A linear drive 1,220 mm long needs a lid that keeps dirt and fingers off its screw while the carriage runs beneath. Heights are from the drive's base, widths from its centreline. At each end a housing 100 mm long and 108 mm wide has its top at 68 mm, with M4 threads 50 mm from the drive's end and 38 mm either side. Between them the carriage's back rises to 65 mm within 45 mm of the centreline, and to 46 mm further out. Its arms rise from 58 mm outward, and carry a part that crosses over at 78 mm. The drive's side walls, 60 mm out, stop at 30 mm. A plate across each end, 1,220 mm apart, rises to 70 mm or more. The machine runs only behind a fence and a light curtain. A hand may lean on mid-span with 50 N. Eighty a year.

The lid can rest only on the two housings, so it spans 1,020 mm with 3 mm of air beneath. A flat 2 mm aluminium strip would sag about 16 mm under its own weight and rub.

Turning both edges down makes a channel 113 mm wide and 22 mm high with a second moment of about 9,900 mm⁴. It sags 0.2 mm by itself and 1.6 mm under the 50 N hand. The skirts stop at 48 mm, 2 mm above the carriage's outer back, and pass its arms with 1.5 mm each side. They slip over the housings with 0.5 mm each side.

The lid guards the screw from above only. Between skirt and side wall an 18 mm slot stays open on each side, and the screw lies 52 mm in, within a finger's reach. The carriage passes through that slot, so a longer skirt cannot close it. The fence and light curtain must keep hands away whenever the drive can move. Dust still gets in there, so the screw is wiped whenever it is greased. From the side, then, this lid misses its need. The lead engineer must choose whether fence and wiping will do, or whether the drive gets a carriage built round a sealing strip.

The section is constant, so 6063 is extruded, sawn to 1,219 mm and drilled with four 4.5 mm holes. That is 98 m a year. The top, at 70 mm, stays 8 mm under whatever crosses over.

A lid of 1,220 mm would fill the space between the end plates with nothing to spare, and one sawn slightly long would not go in. At 1,219 mm it leaves 0.5 mm at each end for the saw's error. The holes are 49.5 mm from each end, so that they meet the threads.

The model, in OpenSCAD:

```openscad
// Module cover.

$fn = 96;
eps = 0.01;

CLEAR_4 = 4.5;
MODULE_L = 1220;
MODULE_H = 70;
COVER_W = 113;
COVER_H = 22;
COVER_T = 2;
COVER_GAP = 0.5;  // to the plate at each end, for the saw's error
COVER_R = 0.5;
COVER_SCREWS = [for (y = [-38, 38]) [50, y, MODULE_H]];

// Points at a module's motor end, and their twins at the far end.
function both_ends(points) =
    concat(points, [for (p = points) [MODULE_L - p[0], -p[1], p[2]]]);

// Rounds every corner of a profile, outer and inner.
module rounded(r) {
    offset(r = r) offset(r = -2 * r) offset(delta = r) children();
}

// Holes that go down from the given points.
module drill(points, d, depth) {
    for (p = points)
        translate([p[0], p[1], p[2] - depth - eps])
            cylinder(d = d, h = depth + 2 * eps);
}

a = COVER_W / 2;
b = COVER_W / 2 - COVER_T;
low = MODULE_H - COVER_H;
under = MODULE_H - COVER_T;

difference() {
    translate([COVER_GAP, 0, 0])
        rotate([90, 0, 90])
            linear_extrude(height = MODULE_L - 2 * COVER_GAP)
                rounded(COVER_R)
                    polygon([
                        [-a, low], [-b, low], [-b, under], [b, under],
                        [b, low], [a, low], [a, MODULE_H], [-a, MODULE_H]
                    ]);
    drill(both_ends(COVER_SCREWS), CLEAR_4, COVER_T);
}
```
